A toy warrior holds its shield in a closed left fist, made in two halves. Design the half toward the body, with the thumb. The datum is the elbow's axis in the arm's middle plane, with the forearm pointing forward.

- The forearm ends in a wall from 41.4 to 44 mm ahead. Its opening reaches 6.6 mm to this side, and at the middle plane from 8.1 below to 6.1 above the axis; its top and bottom close in by 3° toward this side. The fist must be held there without turning.
- The shield's stem, 7 mm across and 9 high at its end, thickens by 0.6° a side toward the shield. It lies centred on the middle plane. Its end is 56.5 mm ahead and 1.3 above the axis, and from there it runs forward and up at 39° to the forearm. It is glued in last.
- The other half of the hand closes on the middle plane.
- With the arm hanging, the thigh swings past 18 mm from the middle plane.
- A child pulls 20 N at 60 mm. The shield weighs 25 g.
- Gold finish; 100,000 a year.

Everything here lies on one side of the middle plane, so the half pulls sideways from a simple mould. ABS takes both the gold paint and the glue that joins hand and shield.

At the wrist a neck 6.5 mm deep and 14 high fills the forearm's opening. Its flat sides stop the hand from turning. Behind the wall a flange stands 2 mm proud all round, and the palm closes on the wall's front, so the fist is trapped when the forearm is shut. The pull bends the neck by 20 × 16 = 320 N mm, about 1 MPa with both halves.

Above and below the stem the socket has 0.05 mm for glue at the middle plane, which its draft halves by 2 mm deep, where the stem's corners begin to round. Sideways it has about 0.05 mm at the skin, but its bed doesn't follow the stem's taper: the gap grows to 0.2 mm at the stem's end, so the glue must be one that fills. Inside the hollow palm a seat surrounds the last 2 mm of the stem, with a floor behind it, so the shield is held at the skin and at its end and cannot be pushed through. A solid seat with a 1.3 mm floor would be a block 3.3 mm thick from the stem to the thumb's 1.6 mm skin, and would leave a sink mark in the gold face. So two pockets, 2 mm along the stem and 4 high, run from the socket's bed to the skin, on either side of a 0.9 mm web that bears the stem. The seat's walls above and below the stem and the floor behind it are 0.8 mm thick at the middle plane, less the 0.05 mm for glue: with 0.6° of draft a side they reach the skin 1.1 mm thick, about 70% of it, where thicker ones would still sink. If the child's 20 N pushes the shield in, each half's seat takes 10 N, 14 mm from the skin: 140 N mm, about 20 MPa at its root, half of what ABS bears, without counting on the glue.

The thumb is built of three rounded pads and reaches 17 mm, inside the thigh's limit. Four curled fingers close the front.

The model, in CadQuery:

```python
"""Left fist inner."""

import math
import cadquery as cq

WAIST_Z = 150  # origin of the trunk's pieces
SHOULDER_Z = 57  # shoulder's centre, above the waist
UPPER_ARM = 40  # shoulder to elbow
ELBOW_BEND = 42
LIFT = 4
WALL = 1.6
DRAFT, PIN_DRAFT, SHUT_OFF = 1.2, 0.6, 3  # degrees on walls; on bosses and ribs; on edges along which the mould's halves shut
PLAY = 0.1  # a side, between pieces that nest
GLUE = 0.05  # a side, round the shield's stem


def tan(angle):
    return math.tan(math.radians(angle))


def rect(u0, u1, v0, v1, radius=0):
    return [(u0, v0, radius), (u1, v0, radius), (u1, v1, radius), (u0, v1, radius)]


def outline(workplane, points, inset=0.0):
    """A closed wire through counterclockwise corners (u, v) or (u, v, radius), moved in by inset."""
    spots = [cq.Vector(p[0], p[1]) for p in points]
    corners = []
    for k, (spot, point) in enumerate(zip(spots, points)):
        come, go = (spot - spots[k - 1]).normalized(), (spots[(k + 1) % len(spots)] - spot).normalized()
        inward = cq.Vector(-come.y - go.y, come.x + go.x)
        tip = spot + inward * (inset / (1 + come.dot(go)))
        if len(point) < 3 or not point[2]:
            corners.append((tip,))
            continue
        radius = max(point[2] - inset, 0.2)
        half = math.acos(come.dot(go)) / 2
        leg = radius * math.tan(half)
        corners.append((tip - come * leg, tip + (go - come).normalized() * (radius * (1 / math.cos(half) - 1)), tip + go * leg))
    path = workplane.moveTo(corners[0][0].x, corners[0][0].y)
    for k, corner in enumerate(corners):
        if k:
            path = path.lineTo(corner[0].x, corner[0].y)
        if len(corner) == 3:
            path = path.threePointArc((corner[1].x, corner[1].y), (corner[2].x, corner[2].y))
    return path.close()


def pad(points, base, top, edge=0.0, inset=0.0, draft=DRAFT):
    """An outline in y, z drawn from x = base to x = top with draft, its far edge rounded."""
    wires = [outline(cq.Workplane("YZ", origin=(x, 0, 0)), points, inset + abs(x - base) * tan(draft)).val() for x in (base, top)]
    solid = cq.Solid.makeLoft(wires, True)
    if edge > 0.05:
        solid = cq.Workplane(obj=solid).faces("<X" if top < base else ">X").edges().fillet(edge).val()
    return solid


def shell_pad(points, high, edge, inset=0.0, draft=DRAFT):
    """A half shell's outside; with inset, its room, which runs out past the parting."""
    return pad(points, 1 if inset > 0 else 0, inset - high, max(edge - inset, 0), inset, draft)


WRIST_Y = -44
WRIST, WRIST_WALL = rect(-6.5, 6.5, -8, 6), 2.6  # x, z of the fist's neck, and the wall that holds it
PALM, PALM_HALF = rect(-71.8, WRIST_Y - PLAY, -16.6, 11.8, 8.4), 13.3
FINGER_TOP, FINGER_PITCH, FINGER_TIP, FINGER_SETBACKS = 12.2, 7.3, -73.8, (1.6, 0, 0.4, 2)
FINGER_CREASE = -66
THUMB = [([(-62, -2, 5.5), (-45, -2, 5.5), (-45, 11, 5.5), (-62, 10, 5.5)], 15.8), ([(-70, -7.5, 5.5), (-56, -7.5, 5.5), (-56, 5.5, 5.5), (-70, 4.5, 5.5)], 17),
         ([(-58.5, -15, 5.5), (-45, -14, 5.5), (-45, -1, 5.5), (-58.5, -1, 5.5)], 15)]
SHIELD_TILT, SHIELD_AT = 5, (-76, 135)  # y, z of its crest
STEM_AT, STEM, STEM_END = (12.5, -9), (7, 9), 31  # the shield's stem
SEAT_WALL = 0.8  # the stem's seat, at the middle plane; draft brings it to 1.1 at the skin, where a thicker one would sink the gold face

# The elbow and the shield, both from the shoulder's centre
ELBOW_PLACE = (cq.Location((0, 0, 0), (1, 0, 0), -LIFT)
               * cq.Location((0, 0, -UPPER_ARM), (1, 0, 0), 90 - ELBOW_BEND))
SHIELD_PLACE = cq.Location((0, SHIELD_AT[0], SHIELD_AT[1] - WAIST_Z - SHOULDER_Z), (1, 0, 0), SHIELD_TILT)
STEM_PLACE = ELBOW_PLACE.inverse * SHIELD_PLACE  # the stem, in the fist's frame


def fist_bodies(inset=0.0):
    """Palm, wrist and the thumb."""
    wrist = shell_pad(rect(WRIST_Y - 4, WRIST_Y + WRIST_WALL + 2.8 + 2 * inset, WRIST[0][1], WRIST[2][1]), WRIST[1][0], 0, inset,
                      draft=SHUT_OFF)
    thumb = [shell_pad(points, high, 4.9, inset) for points, high in THUMB]
    return [shell_pad(PALM, PALM_HALF, 7.6, inset), wrist, *thumb]


def fist_mouth():
    """The left fist takes the shield's stem."""
    across, up = STEM
    taper = (STEM_END - 10) * tan(PIN_DRAFT)
    socket = pad([(y, STEM_AT[1] + s * (up / 2 + more)) for y, s, more in ((10, -1, taper), (STEM_END, -1, 0), (STEM_END, 1, 0), (10, 1, taper))],
                 0.5, -(across / 2 + taper), inset=-GLUE, draft=PIN_DRAFT)
    return socket.moved(STEM_PLACE)


def fingers():
    """Four curled fingers, one above the other."""
    profile = [(-8, FINGER_TIP - 0.3, 3.6), (PALM_HALF + 1, FINGER_TIP + 0.6, 9.5), (PALM_HALF + 1, -55, 3.6), (-8, -55, 3.6)]
    finger = (
        outline(cq.Workplane("XY", origin=(0, 0, 0.9)), profile)
        .extrude(-FINGER_PITCH - 1.8)
        .faces("|Z").edges().fillet(3.4)
        .val()
    )
    row = [finger.moved(cq.Location((0, back, FINGER_TOP - k * FINGER_PITCH))) for k, back in enumerate(FINGER_SETBACKS)]
    crease = cq.Workplane("XY", origin=(PALM_HALF - 0.3, FINGER_CREASE - 0.3, -20)).box(
        20 - PALM_HALF + 0.3, 0.6, FINGER_TOP - 3 * FINGER_PITCH + 20, centered=False)  # on the little finger
    return (
        cq.Workplane(obj=row[0].fuse(*row[1:]))
        .intersect(cq.Workplane(obj=pad(rect(-80, -50, FINGER_TOP - 4 * FINGER_PITCH, FINGER_TOP), 0, 20, draft=3)))
        .cut(crease)
        .mirror("YZ")
    )


half = STEM[1] / 2
seat = pad(rect(STEM_END - 2, STEM_END + SEAT_WALL, STEM_AT[1] - half - SEAT_WALL, STEM_AT[1] + half + SEAT_WALL), 0, -18, draft=-PIN_DRAFT)
# Two pockets core the seat down to the skin, and leave a web between them that bears the stem.
pockets = [pad(rect(STEM_END - 3, STEM_END, STEM_AT[1] + low, STEM_AT[1] + high), 0.5, -19, draft=PIN_DRAFT)
           for low, high in ((SEAT_WALL / 2, half), (-half, -SEAT_WALL / 2))]
inner = seat.cut(*pockets).moved(STEM_PLACE)

palm, *others = fist_bodies()
fist = cq.Workplane(obj=palm)
for body in others:
    fist = fist.union(cq.Workplane(obj=body), clean=False)
fist = fist.union(fingers(), clean=False)
collar = pad(rect(WRIST_Y + WRIST_WALL + 0.3, WRIST_Y + WRIST_WALL + 3, WRIST[0][1] - 2, WRIST[2][1] + 2), 0, -(WRIST[1][0] + 2),
             draft=PIN_DRAFT)
fist = fist.union(cq.Workplane(obj=collar), clean=False)

rooms = fist_bodies(WALL)
room = rooms[0].fuse(*rooms[1:]).cut(inner)
fist = fist.cut(cq.Workplane(obj=room), clean=False)
fist = fist.cut(cq.Workplane(obj=fist_mouth()), clean=False)

result = fist
```
